Where a toy's rear axle leaves the frame, hair and threads can wind their way into the oiled hole. A small piece should shield it on each side.

- Axle: steel, 2.0 mm in diameter out to 7.8 mm from the middle plane, tapering to 1.8 mm at 7.9 mm and 1.8 mm from there to 17.2 mm. Beyond that it steps down to a 1.6 mm tip inside the wheel hub.
- Frame wall: outer face at 7.3 mm, with a 2.1 mm hole. Along its foot a lip stands out to 8.6 mm, with its top 2.9 mm below the axle's centre.
- Wheel hub: inner face at 16.6 mm.
- The piece turns with the axle and must never rub on the wall; the axle floats 0.2 mm each way.
- It is pushed on from the axle's end by a hand press, without a gauge.
- There is no load but its own grip. Number: 120,000 a year.

The collar has to find its own place and stay there. It is a plain nylon moulding with a bore of 1.74 mm, which grips the 1.8 mm axle by 0.06 mm. Nylon stretches over the wire without cracking.

A 0.2 mm lead-in at the bore's mouth seats on the axle's taper and stops the press stroke. The inner face then lies 0.43 mm from the wall, and at least 0.23 mm remains when the axle floats that way.

At 5 mm across, the collar covers the 2.1 mm hole by about 1.4 mm all round, and clears the lip below it by 0.4 mm. A length of 2.4 mm gives 2.0 mm of full grip between the lead-ins and stops well short of the wheel hub. The outer edge is rounded 0.3 mm. The gate is on the outer face, so its stub can't rub on the wall.

CAD program (build123d, mm):

```python
"""Spacer. Its inner face lies on z = 0, which is 7.73 mm from the middle plane; z runs outward along the axle."""

from math import radians, tan
from build123d import *

DRAFT = 0.6
LEAD_IN = 0.2
AXLE_D = 1.8
GRIP = 0.06  # interference of a moulded bore
SPACER_D, SPACER_L = 5, 2.4


def half_section(outline, centre=(0, 0)):
    """A sketch of (radius, height) corners, to be revolved about a shaft."""
    return Face(Wire.make_polygon([(centre[0] + r, centre[1], z) for r, z in outline]))


def sleeve(diameter, root, end, draft=DRAFT, blend=0.0, lead_in=0.0, centre=(0, 0)):
    """The half section of a round sleeve that tapers from its root, with a blend at its foot or a lead-in at its end."""
    r, side = diameter / 2, 1 if end > root else -1
    tip_r = r - abs(end - root) * tan(radians(draft))
    foot = [(r + blend, root), (r + 0.3 * blend, root + side * 0.3 * blend), (r, root + side * blend)] if blend else [(r, root)]
    tip = [(tip_r, end - side * lead_in), (tip_r - lead_in / 2, end)] if lead_in else [(tip_r, end)]
    return half_section([(0, root), *foot, *tip, (0, end)], centre)


def round_bore(diameter, start, end):
    """The half section of a through bore with a lead-in at each mouth."""
    r = diameter / 2
    return half_section([(0, start), (r + LEAD_IN, start), (r, start + LEAD_IN), (r, end - LEAD_IN), (r + LEAD_IN, end), (0, end)])


with BuildPart() as spacer:
    revolve(sleeve(SPACER_D, 0, SPACER_L), Axis.Z)
    fillet(spacer.edges().sort_by(Axis.Z)[-1], 0.3)
    revolve(round_bore(AXLE_D - GRIP, 0, SPACER_L), Axis.Z, mode=Mode.SUBTRACT)

result = spacer.part
```
